This part ties together a fast carriage on a beam. Datum: carriage centreline x = 0, beam's front face y = 0, y rearward.

Below: two guide blocks at x ±68, y 40, M6 threads 35 x 35. Above: a gearbox at (0, 190), its pinion, 68 mm over the teeth, passing down through you and shifting 3 mm for adjustment. It needs M8 threads at x ±78, y 155 and 225; its adjuster, M6 at x ±16, y 257.

Against your edges: front plate at y -40, M6 at x ±78; side plates at x ±112, M6 at y -15, 45, 105; rear cover at y 286, M6 at x ±45, ±90.

Small items: M4 at (±58, 200), (0, 72), (0, 112). Oil lines pass at (0, 40) and (0, -26), needing 17 mm, and at (101, 157), needing 5.5.

The rack pushes with 2.1 kN along x, at y 158. Keep it light. 300 a year.

Mass counts here, because every gram is accelerated, and the edges must be square, because four neighbours are screwed to them. I mill it from 15 mm 6061 plate. At 224 x 326 mm it weighs under 3 kg; steel of that thickness would be about 8.

The edge threads set the thickness. An M6 in the middle of a 15 mm edge has 4.5 mm of metal on each side. They are blind, 14 to 17 mm deep, and tapped in a jig.

The pinion's hole is 76 mm. Round a pinion of 68 mm over the teeth that leaves 4 mm, and still 1 when the gearbox is shifted fully to one side. The guide blocks' screws pass through 6.6 mm holes from above. The gearbox, its adjuster and the small items have threads right through the plate.

The rack pushes 118 mm behind the rail, which twists the plate with 2.1 x 0.118 = 0.25 kN m. The two blocks, 136 apart, hold that with about 1.8 kN each, and the plate takes it in its own plane, where it is stiffest.

CAD program (build123d, mm):

```python
"""Carriage plate."""

from build123d import *

X, Y, Z = Vector(1, 0, 0), Vector(0, 1, 0), Vector(0, 0, 1)
SIDES = (1, -1)  # right, left
PITCH = {3: 0.5, 4: 0.7, 5: 0.8, 6: 1, 8: 1.25, 10: 1.5, 12: 1, 14: 1, 16: 1.5, 22: 1.5, 24: 3}  # M12 to M22 are fine threads
CLEAR = {3: 3.4, 4: 4.5, 5: 5.5, 6: 6.6, 8: 9, 10: 11}  # ISO 273, medium
GUIDE = {  # profile rails, sizes 25 and 15; the nipple on a block's end cap: across, long, over the rail's seat
    25: dict(w=23, h=22, screw=6, sink=(11, 9), block=(48, 84, 40), under=5.5, holes=35, thread=8, nipple=(8, 8, 31)),
    15: dict(w=15, h=15, screw=4, sink=(7.5, 5.5), block=(34, 61, 28), under=4.3, holes=26, thread=5, nipple=(6, 16, 22))}
BIG = GUIDE[25]
BLOCK_H = BIG["block"][2]
PLATE = 15
MOUNT_BOLTS = [(u, v) for u in (-35, 35) for v in (-78, 78)]
PINION_WINDOW = 76
PUSH_U = 67
PUSH_SCREWS = (-16, 16)
X_GUARD_SCREW = (58, 10)
MANIFOLD = (70, 22, 20)
RACK_OIL_D = 5.5
TOP_RAIL_Y = 40
X_DRIVE_Y = 190
TOP_BLOCKS = (-68, 68)
CARRIAGE_HALF = 127
CARRIAGE_REAR = 286
CARRIAGE_MANIFOLD_Y, CARRIAGE_OIL_Y, CARRIAGE_OIL_D, X_RACK_OIL_AT = 92, (TOP_RAIL_Y, -26), 17, (101, 157)
CHEEK_SCREWS_Y = (-15, 45, 105)
PLATE_BOLTS_X = (-78, 78)
BACK_SCREWS_X = (-90, -45, 45, 90)
Z_BACK = -BLOCK_H
UNIT_EAR = 10


def along(point, way):
    """A place at a point, with its z along way."""
    return Plane(Vector(point), z_dir=Vector(way)).location


def bosses(points, way, d, length, mode=Mode.ADD):
    with Locations(*[along(p, way) for p in points]):
        Cylinder(d / 2, length, align=(Align.CENTER, Align.CENTER, Align.MIN), mode=mode)


def holes(points, way, d, depth):
    bosses(points, way, d, depth, Mode.SUBTRACT)


def blind_taps(points, way, size, depth):
    """The thread, and three pitches more at the tap drill's size."""
    holes(points, way, size, depth)
    holes(points, way, round(size - PITCH[size], 1), depth + 3 * PITCH[size])


def square(pitch):
    return [(u * pitch / 2, v * pitch / 2) for u in SIDES for v in SIDES]


def block_holes(guide, centres):
    return [(a + u, b + v) for a, b in centres for u, v in square(guide["holes"])]


def unit_screws(height, places):
    return [(x, z + s * (height / 2 + UNIT_EAR)) for x, z in places for s in SIDES]


half = CARRIAGE_HALF - PLATE
with BuildPart() as plate:
    with BuildSketch():
        Polygon((-half, Z_BACK), (half, Z_BACK), (half, CARRIAGE_REAR), (-half, CARRIAGE_REAR), align=None)
        with Locations((0, X_DRIVE_Y)):
            Circle(PINION_WINDOW / 2, mode=Mode.SUBTRACT)
    extrude(amount=PLATE)
    holes([(x, y, PLATE) for x, y in block_holes(BIG, [(x, TOP_RAIL_Y) for x in TOP_BLOCKS])], -Z, CLEAR[6], PLATE)
    holes([(v, X_DRIVE_Y + u, PLATE) for u, v in MOUNT_BOLTS], -Z, 8, PLATE)
    holes([(v, X_DRIVE_Y + PUSH_U, PLATE) for v in PUSH_SCREWS], -Z, 6, PLATE)
    holes([(s * X_GUARD_SCREW[0], X_DRIVE_Y + X_GUARD_SCREW[1], PLATE) for s in SIDES], -Z, 4, PLATE)
    holes([(x, y, PLATE) for x, y in unit_screws(MANIFOLD[2], [(0, CARRIAGE_MANIFOLD_Y)])], -Z, 4, PLATE)
    holes([(0, y, PLATE) for y in CARRIAGE_OIL_Y], -Z, CARRIAGE_OIL_D, PLATE)
    holes([(*X_RACK_OIL_AT, PLATE)], -Z, RACK_OIL_D, PLATE)
    blind_taps([(x, Z_BACK, PLATE / 2) for x in PLATE_BOLTS_X], Y, 6, 17)
    blind_taps([(x, CARRIAGE_REAR, PLATE / 2) for x in BACK_SCREWS_X], -Y, 6, 15)
    for s in SIDES:
        blind_taps([(s * half, y, PLATE / 2) for y in CHEEK_SCREWS_Y], X * -s, 6, 14)

result = plate.part
```
